A short shaft in the gearbox of a prosthetic hand needs its only bearing. It carries a pinion at one end and a planet carrier at the other.

Zero is the top of an aluminium boss with a 7 mm bore, 8.7 mm deep. The shaft's journal is 4.97 mm. Above, the pinion's teeth begin at +0.6 mm and are 7.3 mm across their tips. Below, the carrier's hub, 6.7 mm across, ends at -7.7 mm inside the bore. Shaft and hub are pressed together, so the bearing must also keep them in place along the axis, with about 0.2 mm of play in all.

The pinion's mesh pushes sideways with up to 310 N, 2.7 mm above the boss. The shaft turns at about 180 rpm, for a second at a time, in gear grease. Quantity: 300 a year.

The distance between teeth and hub is 8.3 mm. I make the bush 8.1 mm long, so its two end faces take the thrust and leave 0.2 mm of float. No separate washers are needed, but the length must be turned to size.

A flange 9 mm across and 0.5 mm thick seats on the boss. It sets the bush's height and covers the pinion's full tip circle. The body is 7.04 mm, a press fit in the bore. The hole is turned to 5.03 mm, and pressing closes it to a running fit.

The load hangs outside the bearing, which tilts the shaft. On 5 by 8.1 mm, 310 N gives a mean of 7.7 MPa, but about 43 at the upper edge. Greased phosphor bronze stands that at 180 rpm, where the bare aluminium boss would wear.

The part in build123d (millimetres):

```python
"""Carrier bush."""

from build123d import *

def stepped(start, *steps, leads=(0, 0)):
    """A turned contour as (diameter, z) points, from steps (diameter, z of its end); leads chamfer its ends, negative in a bore."""
    points = []
    for diameter, end in steps:
        points += [(diameter, start), (diameter, end)]
        start = end
    (d0, z0), (d1, z1), (low, high) = points[0], points[-1], leads
    return [(d0 - 2 * low, z0)] * bool(low) + [(d0, z0 + abs(low)), *points[1:-1], (d1, z1 - abs(high))] + [(d1 - 2 * high, z1)] * bool(high)


def section(outside, inside=None):
    """The half section between two turned contours, ready to revolve about z."""
    inside = inside or [(0, outside[0][1]), (0, outside[-1][1])]
    return Face(Wire.make_polygon([(d / 2, 0, z) for d, z in outside + inside[::-1]]))


TIGHT = 0.04  # interference of the body's press fit in the boss
RUN = 0.03  # added to the hole, since pressing closes it; the journal is as much under 5
CARRIER_JOURNAL_D, CARRIER_BUSH_D = 5, 7
CARRIER_BUSH_L = 7.6
CARRIER_BUSH_FLANGE = (9, 0.5)
CARRIER_BUSH_OUTSIDE = stepped(-CARRIER_BUSH_L, (CARRIER_BUSH_D + TIGHT, 0), CARRIER_BUSH_FLANGE, leads=(0.2, 0))
CARRIER_BUSH_INSIDE = stepped(-CARRIER_BUSH_L, (CARRIER_JOURNAL_D + RUN, CARRIER_BUSH_FLANGE[1]), leads=(-0.1, -0.2))  # pressing closes it to a running fit

with BuildPart() as bush:
    revolve(section(CARRIER_BUSH_OUTSIDE, CARRIER_BUSH_INSIDE), Axis.Z)

result = bush.part
```
